Emergency stop buttons on a transport vehicle must stay on the frame when the side covers come off. This part carries one button.

- It is fixed to a bulkhead of 4 mm steel that stands across the vehicle and can be tapped.
- The button's mounting face is parallel to the vehicle's side, at right angles to the bulkhead. The button's axis is 32 mm from the bulkhead's face.
- The button needs a 30.5 mm hole and has a nut 37 mm across flats behind.
- Bulkhead surface is flat and free from 14 mm to 61 mm inboard of the button's mounting plane. Nearer to that plane its edge is bent away from the button.
- Room: a lifting post's guide begins 75 mm from the bulkhead.
- People strike the button hard: allow 400 N, with no lasting bend.
- 300 a year, both sides alike.

Two faces at right angles make a simple angle: one laser cut and one fold. The 400 N blow sets its thickness. On a 32 mm lever it gives 12.8 N m, which runs through the fold and along the foot to the screws.

I make the bracket 50 mm high from 4 mm DC01. The weakest section is at the two screw holes in the foot, where 41 mm of width is left: 41 x 4² / 6 = 109 mm³, or 117 MPa. That is below the steel's least yield of 140 MPa. In 3 mm sheet it would be over 200 MPa, and the button would end up crooked.

The foot is 57 mm long and ends within the free surface. Its first 14 mm have no steel behind them and need none, as a blow presses the foot's far end to the bulkhead. Its two M4 screws sit 49 mm inboard and 28 mm apart. The button's leg is 58 mm long, so it ends well before the post's guide, and the nut turns clear of the fold.

The hole lies on the bracket's middle height, so one piece fits both sides.

The part in FreeCAD (millimetres):

```python
"""Button bracket. The button's leg lies on z = 0, its foot against x = 0."""

import math
import FreeCAD as App
import Part
from FreeCAD import Vector

BODY_X = 265
COVER_T = 1.5
STOP_Y = 206
CLEAR = {3: 3.4, 4: 4.5, 5: 5.5, 6: 6.6, 8: 9, 10: 11}
STOP_HOLE = 30.5
BULK_T = 4
BULK_Y = 170
BRACKET_T, BRACKET_FOOT, BRACKET_LEG, BRACKET_H, BRACKET_BOLT_X, BRACKET_BOLT_Z = 4, 57, 58, 50, 214, 14
BRACKET_X = BODY_X - COVER_T - 0.5
SIDES = (1, -1)  # above and below the middle height; y points up


def folded(leg, foot, thickness):
    """Section of a folded strip with its leg along x and its foot along z; the inner radius is one thickness."""
    t = thickness
    c = 2 * t  # centre of the bend, in x and z
    outer = c - 2 * t * math.sqrt(0.5)
    inner = c - t * math.sqrt(0.5)
    a, b = Vector(leg, 0, 0), Vector(leg, 0, t)
    d, e = Vector(c, 0, t), Vector(t, 0, c)
    f, g = Vector(t, 0, foot), Vector(0, 0, foot)
    h, i = Vector(0, 0, c), Vector(c, 0, 0)
    edges = [
        Part.LineSegment(a, b).toShape(),
        Part.LineSegment(b, d).toShape(),
        Part.Arc(d, Vector(inner, 0, inner), e).toShape(),
        Part.LineSegment(e, f).toShape(),
        Part.LineSegment(f, g).toShape(),
        Part.LineSegment(g, h).toShape(),
        Part.Arc(h, Vector(outer, 0, outer), i).toShape(),
        Part.LineSegment(i, a).toShape(),
    ]
    return Part.Face(Part.Wire(edges))


t = BRACKET_T
section = folded(BRACKET_LEG, BRACKET_FOOT, t)
bracket = section.translated(Vector(0, -BRACKET_H / 2, 0)).extrude(Vector(0, BRACKET_H, 0))

holes = [Part.makeCylinder(STOP_HOLE / 2, 3 * t, Vector(STOP_Y - BULK_Y - BULK_T, 0, -t))]
for s in SIDES:
    base = Vector(-1.5 * t, s * BRACKET_BOLT_Z, BRACKET_X - BRACKET_BOLT_X)
    holes.append(Part.makeCylinder(CLEAR[4] / 2, 3 * t, base, Vector(1, 0, 0)))
bracket = bracket.cut(holes)

result = bracket
Part.show(result)
```
